- One side of the body of an omni wheel, 90 mm in diameter, that rolls forward and slips sideways. Two sides close over the rollers at the wheel's middle plane, the datum.
- Rollers: 20 mm long, 14 mm thick in the middle, barrel-shaped to the 90 mm circle. Each turns on a loose steel pin, 2 x 25.8 mm, tangent to a circle of 38 mm radius.
- Shaft: 5 mm hexagon. Neighbouring spacers, 10 mm across, touch the hub 7.5 mm from the datum.
- Two such wheels share the shaft; one should have a roller on the floor where the other has a gap.
- M3 clearance holes on an 8 mm triangular grid round the shaft, for pupils' add-ons.
- Load: 4.5 N a wheel, 22 N over bumps.
- Pupils must not be able to lose the rollers.
- 12,000 sides a year.

Nine rollers are the most that fit: with ten, the half pitch at 38 mm radius is 12.3 mm, and half a pin is 12.9 mm. Nine also suits the shaft, since one flat is 60 degrees, or one and a half pitches. A second wheel turned by one flat fills the first one's gaps.

The halves are moulded in PA6 and are identical, so one mould makes both. Each has nine half-round grooves, 26.1 mm long, so the pins never hold the halves apart. Beside each roller a 2.4 mm stud stands at 13 degrees on one side and a 2.0 mm socket at 13 degrees on the other. Turned face to face, studs meet sockets and are welded ultrasonically, 18 a wheel, which traps the rollers for good. If both were 2.2 mm wide, the studs would slip in with nothing to melt. The difference gives each weld (2.4 - 2.0) / 2 = 0.2 mm a side to melt.

A bump of 22 N on two groove ends 2.6 mm long gives 22 / (2 x 2.6 x 2) = 2 MPa. The rim is 5.5 mm deep and the hub 7.5 mm. The web is cored to thin walls round the M3 holes.

The model, in build123d:

```python
"""Omni half."""

from math import cos, hypot, radians, sin, sqrt
from build123d import *

DRAFT = 1
FINE_DRAFT = 0.6
M3_CLEAR = 3.3
LEAD_IN = 0.4
ON_FLOOR = (Align.CENTER, Align.CENTER, Align.MIN)
GRID = 8
WHEEL_R = 45
HEX_BORE = 5.1
HUB_D, HUB_W, CELL_WALL = 9, 15, 1
CELL_PITCH = GRID / sqrt(3)
ROLLERS, ROLLER_AT, ROLLER_L, ROLLER_PLAY = 9, 38, 20, 0.3
ROLLER_PIN_D = 2
ROLLER_GROOVE_L = 26.1  # takes a needle roller 2 x 25.8, which is never over its length
OMNI_R, OMNI_HALF, OMNI_WEB, OMNI_DISH_R, OMNI_HOLES_R, TUBE_D = 43, 5.5, 2.3, 19.5, 16, 5.4
STUD_AT, STUD_ANGLE, STUD_D, STUD_H, STUD_WELL = 29.3, 13, 2.2, 1.4, 0.4  # shear-weld studs and their sockets
WINDOW_D = 10.2


def polar(r, angle):
    return r * cos(radians(angle)), r * sin(radians(angle))


def hexagon(across_flats, turn=0, corner=0):
    with BuildSketch() as shape:
        RegularPolygon(across_flats / 2, 6, major_radius=False, rotation=turn)
        if corner:
            fillet(shape.vertices(), corner)
    return shape.sketch


def section(*points):
    """A half section (r, z), to be revolved about z."""
    with BuildSketch(Plane.XZ) as shape:
        with BuildLine():
            Polyline(*points, close=True)
        make_face()
    return shape.sketch


def drafted(sketch, start, end, angle=DRAFT):
    """A flat sketch extruded from z = start to z = end, narrowing by the draft angle on its way."""
    root = Plane((0, 0, start), z_dir=(0, 0, end - start))
    prisms = []
    for face in sketch.faces():
        with BuildPart() as prism:
            extrude(Pos(0, 0, start) * face, abs(end - start), dir=root.z_dir)
            draft(prism.faces().filter_by(lambda wall: abs(wall.normal_at().Z) < 0.5), root, angle)
        prisms.append(prism.part.solid())
    return Part(prisms)


def grid_points(reach, holes):
    """The M3 holes of the triangular grid (one row on the y axis), or the cells between them, out to a radius."""
    span = range(-12, 13)
    spots = [((i + j / 2) * CELL_PITCH, j * GRID / 2) for i in span for j in span if ((i - j) % 3 == 0) == holes]
    return [spot for spot in spots if 1 < hypot(*spot) <= reach + 0.01]


def clear_of(spots, windows):
    return [spot for spot in spots if all(hypot(spot[0] - x, spot[1] - y) > WINDOW_D / 2 for x, y in windows)]


def cells(reach, holes_reach, rim_pockets=(), rim=None, windows=()):
    """Hexagonal cells, and the pockets next to the rim, which repeat mirrored in each sixth."""
    with BuildSketch() as shape:
        if rim_pockets:
            with BuildSketch(mode=Mode.PRIVATE) as sixth:
                for corners in rim_pockets:
                    Polygon(*corners, align=None)
                mirror(about=Plane.YZ)
                Circle(rim, mode=Mode.INTERSECT)
                with Locations(*grid_points(holes_reach, True)):
                    Circle(TUBE_D / 2, mode=Mode.SUBTRACT)
            with PolarLocations(0, 6):
                add(sixth.sketch)
        with Locations(*clear_of(grid_points(reach, False), windows)):
            RegularPolygon((CELL_PITCH - CELL_WALL) / 2, 6, major_radius=False, rotation=30)
        if windows:
            with Locations(*windows):
                Circle(WINDOW_D / 2)
        RegularPolygon(HUB_D / 2 + 0.2, 6, major_radius=False, rotation=30, mode=Mode.SUBTRACT)
    return shape.sketch


def bore_mouth(across_flats):
    return across_flats / sqrt(3) + 0.15


def hex_bore(across_flats, start, end, ends=(1, -1), corner=0):
    """The seat for 5 mm hexagon bar, a corner up, with a lead-in at its ends."""
    mouth, throat = bore_mouth(across_flats), across_flats / 2 - 0.1
    with BuildPart() as bore:
        extrude(Plane.XY.offset(start) * hexagon(across_flats, 30, corner), end - start)
        for z, way in zip((start, end), ends):
            if way:
                revolve(section((0, z), (mouth, z), (throat, z + way * (mouth - throat)), (0, z + way * (mouth - throat))), Axis.Z)
    return bore.part


def roller_radius(z):
    """The rollers' barrels make up the wheel's circle."""
    return sqrt(WHEEL_R**2 - z**2) - ROLLER_AT


melt = 0.1  # a side: studs are this much thicker than STUD_D and sockets narrower, which melts as the horn drives them home

step, end, gap, dish, pocket_floor = 360 / ROLLERS, ROLLER_L / 2 + ROLLER_PLAY, 0.6, 0.7, 1.9
seat = lambda z: ROLLER_AT - roller_radius(z) - gap
holes = [(y, x) for x, y in grid_points(OMNI_HOLES_R, True)]
with BuildSketch() as window:
    with BuildLine():
        ThreePointArc((-end, seat(end)), (0, seat(0)), (end, seat(end)))
        Polyline((end, seat(end)), (end, WHEEL_R), (-end, WHEEL_R), (-end, seat(end)))
    make_face()
with BuildPart() as half:
    revolve(section((0, 0), (OMNI_R, 0), (OMNI_R - 0.04, 2), (OMNI_R - 1.4, 3.9), (OMNI_R - 7, OMNI_HALF), (0, OMNI_HALF)), Axis.Z)
    with BuildPart(mode=Mode.PRIVATE) as bay:
        add(drafted(window.sketch, 0, OMNI_HALF, -FINE_DRAFT))
        with Locations((0, ROLLER_AT)):
            Cylinder(ROLLER_PIN_D / 2, ROLLER_GROOVE_L, rotation=(0, 90, 0))
    with PolarLocations(0, ROLLERS):
        add(bay.part, mode=Mode.SUBTRACT)
    with BuildSketch(mode=Mode.PRIVATE) as recess:
        with BuildLine():
            for k in range(ROLLERS):
                ThreePointArc(polar(29.3, 90 + (k - 0.5) * step), polar(26.7, 90 + k * step), polar(29.3, 90 + (k + 0.5) * step))
        make_face()
    add(drafted(recess.sketch, OMNI_HALF, OMNI_WEB, 2 * DRAFT), mode=Mode.SUBTRACT)
    with Locations((0, 0, OMNI_WEB - dish)):
        Cone(OMNI_DISH_R, OMNI_DISH_R + dish, dish, align=ON_FLOOR, mode=Mode.SUBTRACT)
    with BuildSketch(mode=Mode.PRIVATE) as pockets:
        with PolarLocations(0, ROLLERS, 90 + step / 2):
            Polygon((35.2, -0.55), (41.2, -2.6), (41.2, 2.6), (35.2, 0.55), align=None)
    add(drafted(pockets.sketch, OMNI_HALF, pocket_floor), mode=Mode.SUBTRACT)
    with BuildSketch():
        RegularPolygon(OMNI_HOLES_R + 0.7, 6)
    extrude(amount=HUB_W / 2, taper=FINE_DRAFT)
    with Locations(*[spot for spot in holes if hypot(*spot) > GRID + 1]):
        Cone(TUBE_D / 2 + 0.1, TUBE_D / 2, HUB_W / 2, align=ON_FLOOR)
    add(drafted(Rot(0, 0, 90) * cells(13, OMNI_HOLES_R), HUB_W / 2, 0, FINE_DRAFT), mode=Mode.SUBTRACT)
    with Locations(*holes):
        Hole(M3_CLEAR / 2)
    add(hex_bore(HEX_BORE, 0, HUB_W / 2, (0, -1)), mode=Mode.SUBTRACT)
    with BuildPart(mode=Mode.PRIVATE) as stud:
        r = STUD_D / 2 + melt
        revolve(section((0, 0), (0, -STUD_H), (r - LEAD_IN, -STUD_H), (r, LEAD_IN - STUD_H), (r, 0)), Axis.Z)
    with BuildPart(mode=Mode.PRIVATE) as socket:  # its mouth traps the flash, and its well the melt
        r, mouth = STUD_D / 2 - melt, STUD_D / 2 + 0.25
        revolve(section((0, 0), (mouth, 0), (r, mouth - r), (r, STUD_H + STUD_WELL), (0, STUD_H + STUD_WELL)), Axis.Z)
    with PolarLocations(STUD_AT, ROLLERS, 90 + STUD_ANGLE):
        add(stud.part)
    with PolarLocations(STUD_AT, ROLLERS, 90 - STUD_ANGLE):
        add(socket.part, mode=Mode.SUBTRACT)

result = half.part
```
